Three servo motors close the rear of a robot's forearm through this plate, 60 a year. From the forearm axis, x across and y down, they sit at A (0, 0), B (121.8, -44.3) and C (0, 168) mm. Each has a 116 mm square flange, a 110 mm spigot and four M6 screws on a 130 mm circle, and weighs up to 10 kg. A drives straight ahead through a 32 mm coupling. B and C carry belt pulleys of 87 and 97 mm, go in before A, with these fitted and the belts slack, 8 mm nearer to A, then shift 2 mm either way to tension them. On the front, a 50 × 72 × 12 bearing on A's axis takes up to about 550 N of belt pull. Two 8 mm pins in the housing, at (±62, 84), locate the plate. Its screws meet M8 threads there at (-72, -72), (±82, 84), (±76, 250), (122, 46) and (166, 40). A junction box needs M6 threads at (105, 72) and (105, 228).

Positions matter most here, so the plate is milled from 20 mm aluminium in two set-ups and powder-coated, with bores, pin holes, threads and joint faces masked: a coat of some 0.08 mm would shut out the bearing and A's spigot.

Holes B and C are 114 mm. That gives a 110 mm spigot its 2 mm either way, and lets the 97 mm pulley enter 8 mm off centre. The flanges of B and C alone would not quite close them: they reach 58 mm from the middle, just to the edge of the holes' 1 mm lead-in, and a shift of 2 mm opens a slit up to 2 mm wide and 30 mm long to the belts. Even without the lead-in 1 mm would stay open, as the spigot needs 57 mm and the shifted flange covers 56. So once the belts are tensioned, a bead of silicone sealant along the flange closes the slit, of a neutral-curing kind, which spares the bare aluminium. It is laid before A goes in, whose flange leaves less than 8 mm beside B's. Whoever retensions a belt later cuts the bead and renews it, for B with A taken out. Motor A never shifts, so it gets a close recess of 110.1 mm, 4 mm deep.

The bearing sits opposite, in a 72.02 mm seat 12.3 mm deep. Between seat and recess a 3.7 mm web remains, with a 62 mm hole for the coupling. The bridge between A and B is 129.6 - 57 - 55 = 17.6 mm wide, but outside hole B only a rim of about 5 mm remains.

Seven M8 screws, sunk 9 mm, hold the plate to the housing. The motor threads go right through, for full engagement in aluminium. Both pin holes are reamed in the plate; the pin on one side should be a diamond pin, as two round ones would fight.

The part in build123d (millimetres):

```python
"""Motor plate. x and y are the brief's; z = 0 is the front face, on the housing, and the motors sit on z = 20. Motors 6, 4 and 5 are A, B and C; axis 4 is the forearm axis."""

import math
from dataclasses import dataclass, replace
from build123d import *

SHOULDER_X, SHOULDER_Z = 262, 785  # axis 2 from the middle of the foot
LINK = 1150  # axis 2 to axis 3
FOREARM_UP = 190
LEAN = 20.5
RAISE = 21
HERE = Location()  # base and column
SHO = Pos(SHOULDER_X, 0, SHOULDER_Z)  # the column, seen from axis 2
LNK = SHO * Rot(0, -90 - LEAN, 0)  # x up the link, z to its back
ARM = Pos((LNK * Pos(LINK, 0, 0)).position) * Rot(0, -RAISE, 0)  # x along the forearm, from axis 3
FORE = ARM * Pos(0, 0, FOREARM_UP)  # the same, on axis 4
PITCH = {3: 0.5, 4: 0.7, 5: 0.8, 6: 1, 8: 1.25, 10: 1.5, 12: 1.75, 14: 1.5, 16: 2, 30: 1.5}  # coarse, but for the plugs' M14 and M30
TAP_DRILL = {3: 2.5, 4: 3.3, 5: 4.2, 6: 5, 8: 6.8, 10: 8.5, 12: 10.2, 14: 12.5, 16: 14, 30: 28.5}
CLEARANCE = {3: 3.4, 4: 4.5, 5: 5.5, 6: 6.6, 8: 9, 10: 11, 12: 13.5, 16: 17.5}
COUNTERBORE = {4: 8, 5: 10, 6: 11, 8: 15, 10: 18, 12: 20, 16: 26}
HEADS = {  # across, high, key
    "ISO4762": {4: (7, 4, 3), 5: (8.5, 5, 4), 6: (10, 6, 5), 8: (13, 8, 6), 10: (16, 10, 8), 12: (18, 12, 10), 16: (24, 16, 14)},
    "ISO7380": {3: (5.7, 1.65, 2), 4: (7.6, 2.2, 2.5), 5: (9.5, 2.75, 3), 6: (10.5, 3.3, 4), 8: (14, 4.4, 5)},
    "ISO10642": {8: (17.9, 4.95, 5)},
}
DRILL_POINT = 140
SLIP = 0.02  # play of a bearing's outer ring in its seat, so that the fits leave the balls their clearance
FLOAT = 0.3  # end play at one bearing of a stack, which takes up the tolerances of its lengths
PILOT = 0.2  # play of the large milled pilots
LEAD_IN = 1  # chamfer at the mouth of a bore, unless told
EDGE = 0.5  # chamfer on turned edges
STOCK = 4  # on the machined faces of castings
AXES = {"+X": (1, 0, 0), "-X": (-1, 0, 0), "+Y": (0, 1, 0), "-Y": (0, -1, 0), "+Z": (0, 0, 1), "-Z": (0, 0, -1)}


def facing(way, x=0, y=0, z=0, turn=0):
    """A place whose own z points that way, turned about it."""
    return Location(Plane((x, y, z), (0, 1, 0) if "X" in way else (1, 0, 0), AXES[way])) * Rot(0, 0, turn)


def polar(radius, angle):
    return radius * math.cos(math.radians(angle)), radius * math.sin(math.radians(angle))


def spots(at, points):
    return [at * Pos(*point) for point in points]


def ring(at, radius, count, start=0):
    return spots(at, [polar(radius, start + 360 * k / count) for k in range(count)])


def wrapped(circles, inset=0):
    """A line drawn anticlockwise round circles (x, y, r); one with a negative r dents it. For each arc: x, y, r, first angle, sweep."""
    circles = [(x, y, r - inset) for x, y, r in circles]
    leave = [math.degrees(math.atan2(y1 - y0, x1 - x0) - math.acos((r0 - r1) / math.hypot(x1 - x0, y1 - y0)))
             for (x0, y0, r0), (x1, y1, r1) in zip(circles, circles[1:] + circles[:1])]
    return [(x, y, r, leave[k - 1], (leave[k] - leave[k - 1]) % 360 - 360 * (r < 0)) for k, (x, y, r) in enumerate(circles)]


def outline(circles, inset=0):
    if len(circles) == 1:
        x, y, r = circles[0]
        return Face(Wire.make_circle(r - inset, Plane((x, y, 0), (1, 0, 0), (0, 0, 1))))
    arcs = [[Vector(x, y) + Vector(*polar(r, first + sweep * t)) for t in (0, 0.5, 1)] for x, y, r, first, sweep in wrapped(circles, inset)]
    return Face(Wire([edge for k, arc in enumerate(arcs) for edge in (Edge.make_line(arcs[k - 1][2], arc[0]), Edge.make_three_point_arc(*arc))]))


def section(points, plane=Plane.XZ):
    return plane * Face(Wire.make_polygon(points))


def spun(at, points):
    """A body of revolution about the z of at, from (radius, z) corners."""
    return Solid.revolve(section(points), 360, Axis.Z).moved(at)


@dataclass
class Holes:
    """Like holes: drilled, reamed, or tapped to depth. seat: a flat counterbore (diameter, height) that ends at the place. above: metal over the place. sink: a countersink."""

    name: str
    places: list
    d: float
    depth: float
    kind: str = "drill"
    seat: tuple = None
    above: float = 0
    sink: float = 0
    angle: float = DRILL_POINT
    past: float = 2  # the drill goes so much deeper than the reamer

    @property
    def drill(self):
        return {"drill": self.d, "tap": TAP_DRILL.get(self.d), "ream": self.d - 0.2}[self.kind]

    @property
    def drilled(self):
        return self.depth + {"drill": 0, "tap": 2 * PITCH.get(self.d, 0), "ream": self.past}[self.kind]

    @property
    def point(self):
        return self.drill / 2 / math.tan(math.radians(self.angle / 2))

    def solids(self):
        wall = [(self.seat[0] / 2, self.seat[1]), (self.seat[0] / 2, 0), (self.d / 2, 0)] if self.seat else [(self.d / 2, self.above)]
        wall = [(self.sink / 2 + 0.5, 0.5), (self.d / 2, (self.d - self.sink) / 2)] if self.sink else wall
        wall += [(self.d / 2, -self.depth)] + [(self.drill / 2, -self.depth), (self.drill / 2, -self.drilled)] * (self.kind != "drill")
        hole = spun(HERE, [(0, wall[0][1]), *wall, (0, -self.drilled - self.point)])
        return [hole.moved(place) for place in self.places]

    def threads(self):
        return [{"male": False, "d": self.d, "pitch": PITCH[self.d], "from": list(p.position), "to": list((p * Pos(0, 0, -self.depth)).position)}
                for p in self.places if self.kind == "tap"]


@dataclass
class Bore:
    """A round seat with a lead-in; cored: the diameter that is open before."""

    name: str
    at: Location
    d: float
    depth: float
    cored: float = 0
    lead: float = LEAD_IN
    above: float = 0

    def solids(self):
        r, mouth = self.d / 2, self.d / 2 + self.lead
        wall = [(mouth, self.above)] * bool(self.above) + [(mouth, 0), (r, -self.lead)] if self.lead else [(r, self.above)]
        return [spun(self.at, [(0, self.above), *wall, (r, -self.depth), (0, -self.depth)])]


@dataclass
class Flat:
    """A face or pocket: all within the outline is cleared from height down to the place; hole: the diameter that is open in its middle."""

    name: str
    at: Location
    circles: list
    height: float = STOCK + 4
    hole: float = 0

    def solids(self):
        return [Solid.extrude(outline(self.circles), (0, 0, self.height)).moved(self.at)]


def seat(bearing):
    return bearing[1] + SLIP


def cut(features):
    """Takes machined features off the piece that is being built: faces and seats, then holes."""
    for holes in (False, True):
        if solids := [solid for feature in features if isinstance(feature, Holes) == holes for solid in feature.solids()]:
            add(solids, mode=Mode.SUBTRACT)


def seen_from(piece, places):
    return [piece.inverse() * place for place in places]


@dataclass
class Screws:
    """Like screws, each at the face that its head bears on; grip: from there to the thread."""

    name: str
    places: list
    m: int
    length: float
    grip: float
    standard: str = "ISO4762"

    def __getitem__(self, some):
        return replace(self, places=self.places[some])

    def clear(self, piece=HERE, sunk=0, start=0, through=None):
        """Their clearance holes in the piece that stands there."""
        return Holes(self.name, seen_from(piece, [p * Pos(0, 0, -start) for p in self.places]), CLEARANCE[self.m], (through or self.grip - start) + 1,
                     seat=(max(COUNTERBORE[self.m], math.ceil(HEADS[self.standard][self.m][0] + 1)), sunk) if sunk else None,
                     sink=HEADS[self.standard][self.m][0] * (self.standard == "ISO10642"))

    def tapped(self, piece=HERE, above=0, wall=0):
        """Their tapped holes; wall: they go through one so thick."""
        depth = max(self.length - self.grip + 1.5 * PITCH[self.m], wall + 2 * PITCH[self.m])
        return Holes(self.name, seen_from(piece, [p * Pos(0, 0, -self.grip) for p in self.places]), self.m, math.ceil(depth), "tap", above=above)


@dataclass
class Dowels:
    """Like dowel pins, each at the joint face that it crosses, half in either piece."""

    name: str
    places: list
    d: float
    length: float
    pull: int = 0  # the thread in its outer end that draws it
    hard: bool = False
    diamond: int = 0  # the side along z, 1 or -1, on which it has a diamond head, which is relieved along x

    def reamed(self, piece=HERE, flip=False):
        holes = Holes(self.name, seen_from(piece, [p * Rot(180 * flip, 0, 0) for p in self.places]), self.d, self.length / 2 + 1, "ream")
        return replace(holes, angle=118, past=0.2) if self.hard else holes  # the large ones are made in a jig


@dataclass
class Key:
    """A parallel key, DIN 6885-1, or the low form of DIN 6885-3 in a tube; sunk: its depth in the shaft."""

    width: float
    height: float
    length: float
    sunk: float

    def top(self, d):
        """From the axis to the bottom of the hub's keyway."""
        return d / 2 + self.height - self.sunk + 0.3

    def place(self, d, z):
        """Its underside, on the +x side of a shaft along z."""
        return facing("+X", d / 2 - self.sunk, 0, z, 90)

    def outline(self):
        return [(side * (self.length - self.width) / 2, 0, self.width / 2) for side in (1, -1)]

    def seat(self, d, z):
        return Flat("Keyseat", self.place(d, z), self.outline(), self.sunk + 1)

    def slot(self, d):
        """The section of the hub's keyway."""
        return section([(0, -self.width / 2), (self.top(d), -self.width / 2), (self.top(d), self.width / 2), (0, self.width / 2)], Plane.XY)

    def way(self, d, low, high):
        return Solid.extrude(Pos(0, 0, low) * self.slot(d), (0, 0, high - low))


@dataclass
class Plug:
    thread: float
    pitch: float
    d: float
    length: float


@dataclass
class Motor:
    flange: float
    plate: float  # thickness of the flange
    body: float
    tail: float
    length: float
    spigot: float
    circle: float
    shaft: tuple
    key: Key
    end_screw: int
    sockets: float  # from the middle to either socket
    hole: float  # in the flange's corners
    power: Plug

    def screws(self, at, washer=0):
        return ring(at * facing("-Z", z=-self.plate - washer), self.circle / 2, 4, 45)

    def plug(self, side):
        return self.power if side > 0 else ENCODER_PLUG

    def socket(self, side):
        """The face that a plug seats on; it looks toward the flange. side 1: power, -1: encoder."""
        return Pos(side * self.sockets, self.body * SOCKET_UP, SOCKET_LENGTH - self.length)


SOCKET_UP = 0.72
SOCKET_LENGTH = 58
POWER_PLUG = Plug(23, 1, 28, 48)
ENCODER_PLUG = Plug(17, 1, 22, 48)
WRIST_MOTOR = Motor(116, 12, 110, 104, 305, 110, 130, (19, 40), Key(6, 6, 28, 3.5), 6, 22, 10, POWER_PLUG)
MOTOR_SHOULDER = 4
ARM_REAR = -205
PLATE_T, PLATE_HOLE = 20, 62
PLATE = [(168, -90, 16), (152, 256, 30), (-70, 250, 36), (-14, -14, 94)]  # x, y, radius
MOTOR_X = ARM_REAR - PLATE_T
MOTOR4_CENTRES = 129.6
DRIVE_CENTRES = 168
BELT_TRAVEL, MOTOR_WASHER = 2, (6.4, 17, 3)  # motors 4 and 5 shift so far either way: pulled out with a spring gauge, then clamped
PULLEY_HOLE = WRIST_MOTOR.spigot + 2 * BELT_TRAVEL  # they go in with their pulleys on, 8 nearer the shafts, so that the belts lie slack until the spigots enter
MOTOR4_ANGLE, MOTOR5_ANGLE = 20, -90  # round axis 4, from +x toward -y
MOTOR4_AT = polar(MOTOR4_CENTRES, MOTOR4_ANGLE)
MOTOR5_AT = polar(DRIVE_CENTRES, MOTOR5_ANGLE)
PULLEY_BEARING = (50, 72, 12)
JUNCTION_BOX = (104, 140, 62)
JUNCTION_AT = (122, 150)
JUNCTION_LUGS = -17
MOTOR4 = FORE * facing("+X", MOTOR_X, *MOTOR4_AT, turn=-90)
MOTOR5 = FORE * facing("+X", MOTOR_X, *MOTOR5_AT, turn=90)
MOTOR6 = FORE * facing("+X", MOTOR_X)
MOTOR_PLATE = FORE * facing("-X", ARM_REAR)
JUNCTION = MOTOR_PLATE * Pos(*JUNCTION_AT, PLATE_T)
PLATE_SCREWS = Screws("Plate screw", spots(MOTOR_PLATE * Pos(0, 0, PLATE_T - 9), [(-72, -72), (-82, 84), (82, 84), (-76, 250), (76, 250), (166, 40), (122, 46)]), 8, 30, PLATE_T - 9)
WRIST_MOTOR_SCREWS = Screws("Wrist motor screw", [p for motor in (MOTOR4, MOTOR5, MOTOR6) for p in WRIST_MOTOR.screws(motor, MOTOR_WASHER[2])], 6, 30, WRIST_MOTOR.plate + MOTOR_WASHER[2])
JUNCTION_SCREWS = Screws("Junction box screw", spots(JUNCTION * Pos(0, 0, 4), [(JUNCTION_LUGS, side * (JUNCTION_BOX[1] / 2 + 8)) for side in (1, -1)]), 6, 16, 4)
PLATE_PINS = spots(MOTOR_PLATE, [(-62, 84), (62, 84)])
PLATE_DOWEL = Dowels("Plate dowel", PLATE_PINS[:1], 8, 20)
PLATE_DIAMOND = replace(PLATE_DOWEL, name="Plate diamond pin", places=PLATE_PINS[1:], diamond=1)
WRIST_MOTOR_SEATS = seen_from(MOTOR_PLATE, [motor * facing("-Z") for motor in (MOTOR4, MOTOR5, MOTOR6)])
MOTOR_PLATE_CUTS = [
    *[Bore("Pulley hole", at, PULLEY_HOLE, PLATE_T + 0.5) for at in WRIST_MOTOR_SEATS[:2]],  # a shifted flange leaves a slit here, which silicone closes once the belts are tensioned
    Bore("Motor pilot", WRIST_MOTOR_SEATS[2], WRIST_MOTOR.spigot + PILOT / 2, MOTOR_SHOULDER, lead=EDGE),
    Bore("Shaft hole", WRIST_MOTOR_SEATS[2] * Pos(0, 0, -MOTOR_SHOULDER), PLATE_HOLE, PLATE_T - MOTOR_SHOULDER + 0.5, lead=0),
    Bore("Bearing seat", facing("-Z"), seat(PULLEY_BEARING), PULLEY_BEARING[2] + FLOAT, PLATE_HOLE, EDGE),
    PLATE_SCREWS.clear(MOTOR_PLATE, sunk=9), PLATE_DOWEL.reamed(MOTOR_PLATE, flip=True), PLATE_DIAMOND.reamed(MOTOR_PLATE, flip=True), WRIST_MOTOR_SCREWS.tapped(MOTOR_PLATE, wall=PLATE_T),
    JUNCTION_SCREWS.tapped(MOTOR_PLATE)]


def at(places, piece):
    return [place * piece for place in places]


circles = PLATE
thickness = PLATE_T
cuts = MOTOR_PLATE_CUTS

with BuildPart() as piece:
    extrude(outline(circles), thickness)
    cut(cuts)

result = piece.part
```
